- The fixed half of a dry ball joint between a robot's arm or platform and a forearm rod.
- Datum: the ball's centre.
- Seat: a flat aluminium face 16 mm from the datum, with an M6 thread 14 mm deep.
- Mating cup: acetal, 16.06 mm bore, wrapping half of the ball and 1 mm more. Its metal holder has a rim 23 mm across and swings 45° to every side.
- Load: up to 540 N along the rod, of which 440 N acts across the stud, reversing with every pick.
- No lubricant; dust and splashes.
- It must be possible to change it with a spanner.
- 1,200 a year.

An unlubricated plastic cup lasts only on a hard, smooth ball that doesn't rust. Stainless 420 can be hardened to about 50 HRC, so the stud is turned from it, the ball induction-hardened and then ground to 16 mm.

The neck is 7 mm thick with a 1 mm fillet. Its root lies 9 mm from the ball's centre, where 440 N bends it by 4 N m, or about 118 MPa. At 45° the holder's rim comes 8.8 mm toward the seat, so the collar's shoulder begins just beyond that.

The collar is a hexagon 11 mm across flats and 6.5 mm long. It takes the spanner, and its flat underside, pulled against the aluminium, carries the bending that the thread alone should not. A relief 2 mm long and 4.6 mm thick under the collar lets it seat fully. The M6 end is 12 mm long.

The model, in FreeCAD:

```python
"""Ball stud. About the ball's centre; the thread points to -Z."""

import math
import FreeCAD as App
import Part
from FreeCAD import Vector

BALL_T = 44  # half the spacing of a rod pair
HUB_D = 56
SEAT_T = HUB_D / 2  # the faces that the ball studs seat on
BALL_D, STUD_NECK_D, STUD_HEX, STUD_HEX_L = 16, 7, 11, 6.5
STUD_THREAD = 6
STUD_THREAD_L = 12
STUD_RELIEF_D = 4.6
STUD_RELIEF_L = 2
STUD_SEAT = BALL_T - SEAT_T
STUD_COLLAR_D, STUD_NECK_R = 12.5, 1


def stud_section():
    neck, collar, shoulder, end, r = STUD_NECK_D / 2, STUD_COLLAR_D / 2, STUD_HEX_L - STUD_SEAT, -STUD_SEAT - STUD_THREAD_L, STUD_THREAD / 2
    relief, round_r = STUD_RELIEF_D / 2, STUD_RELIEF_L / 2
    relief_start = Vector(relief + round_r, 0, -STUD_SEAT)
    relief_end = Vector(r, 0, -STUD_SEAT - round_r - math.sqrt(round_r**2 - (relief + round_r - r) ** 2))

    # the neck's fillets, to the ball and to the collar; angles are from -X towards +Z
    rise = math.acos((neck + STUD_NECK_R) / (BALL_D / 2 + STUD_NECK_R))
    lean = math.atan2(collar - neck, 1)
    upper = Vector(neck + STUD_NECK_R, 0, -(BALL_D / 2 + STUD_NECK_R) * math.sin(rise))
    lower = Vector(neck + STUD_NECK_R, 0, shoulder + 0.5 + STUD_NECK_R * math.tan(lean / 2))

    def on_fillet(centre, angle):
        return centre + Vector(-STUD_NECK_R * math.cos(angle), 0, STUD_NECK_R * math.sin(angle))

    ball_end, neck_top = on_fillet(upper, rise), on_fillet(upper, 0)
    neck_bottom, collar_start = on_fillet(lower, 0), on_fillet(lower, -lean)

    edges = [
        Part.Arc(Vector(0, 0, BALL_D / 2), Vector(BALL_D / 2, 0, 0), ball_end).toShape(),
        Part.Arc(ball_end, on_fillet(upper, rise / 2), neck_top).toShape(),
        Part.LineSegment(neck_top, neck_bottom).toShape(),
        Part.Arc(neck_bottom, on_fillet(lower, -lean / 2), collar_start).toShape(),
    ]
    edges += Part.makePolygon([collar_start, Vector(collar, 0, shoulder - 0.5), Vector(collar, 0, -STUD_SEAT), relief_start]).Edges
    edges.append(Part.Arc(relief_start, Vector(relief, 0, -STUD_SEAT - round_r), relief_end).toShape())
    edges += Part.makePolygon([relief_end, Vector(r, 0, end + 0.7), Vector(r - 0.7, 0, end), Vector(0, 0, end), Vector(0, 0, BALL_D / 2)]).Edges
    return Part.Face(Part.Wire(edges))


stud = stud_section().revolve(Vector(0, 0, 0), Vector(0, 0, 1), 360)
stud = stud.rotated(Vector(0, 0, 0), Vector(0, 0, 1), 30)  # the seam falls on a flat of the hexagon

hex_r = STUD_HEX / 2 / math.cos(math.radians(30))
corners = [Vector(hex_r * math.cos(math.radians(60 * i)), hex_r * math.sin(math.radians(60 * i)), -STUD_SEAT) for i in range(6)]
hexagon = Part.Face(Part.makePolygon(corners + corners[:1])).extrude(Vector(0, 0, STUD_HEX_L + 1))
around = Part.makeCylinder(BALL_D, STUD_HEX_L + 1, Vector(0, 0, -STUD_SEAT)).cut(hexagon)

result = stud.cut(around)
Part.show(result)
```
